On top of a camera drone, a small deck carries an action camera of up to 160 g. The rotors shake the main plate at about 283 Hz in hover, and the picture has to stay clean. This piece, one at each of four points, joins deck and main plate.

Heights are from the main plate's top face:
- The deck's underside is at 6.8 mm; the deck is 2 mm thick, with a 6.5 mm hole at each point.
- An M3 screw passes down the hole's axis into a nut in the main plate. Its head is 8.8 mm across and ends up at 10.0 mm.
- No metal may join screw and deck.
- At full thrust the camera loads each point with 2.2 N.

Dry weather. 4,000 a year.

Soft material has to lie between deck and plate, between deck and screw, and under the screw's head. One natural rubber barrel does all three, pressed in a mould with a pin for the bore.

A groove 2 mm wide on a 6.5 mm neck snaps into the deck's hole. Below it, a belly 6.8 mm high swells to 10.5 mm and carries the camera. Above it, a collar of 1.45 mm keeps the screw's head off the deck. Both are wider than the hole, so the deck can't slip off.

The bore is 3.1 mm for the M3 screw, which leaves 1.7 mm of rubber in the neck to keep screw and deck apart sideways.

Free height is 10.25 mm. The head stops at 10.0 mm, so the barrel is squeezed 0.25 mm and doesn't rattle. How much shake it passes with 160 g on the deck has to be measured.

The part in CadQuery (millimetres):

```python
"""Platform damper."""

import cadquery as cq

DAMPER_D = 10.5
DAMPER_H = 10.25
DAMPER_BELLY = 6.8
DAMPER_NECK = 6.5
DAMPER_BORE = 3.1
PLATFORM_T = 2

groove, bore = DAMPER_BELLY + PLATFORM_T, DAMPER_BORE / 2
damper = (
    cq.Workplane("XZ")
    .moveTo(4.4, DAMPER_BELLY)
    .lineTo(DAMPER_NECK / 2, DAMPER_BELLY)
    .lineTo(DAMPER_NECK / 2, groove)
    .lineTo(4.3, groove)
    .threePointArc((4.7, (groove + DAMPER_H) / 2), (4.3, DAMPER_H))
    .lineTo(bore, DAMPER_H)
    .lineTo(bore, 0)
    .lineTo(4.4, 0)
    .threePointArc((DAMPER_D / 2, DAMPER_BELLY / 2), (4.4, DAMPER_BELLY))
    .close()
    .revolve(360, (0, 0, 0), (0, 1, 0))
)

result = damper
```
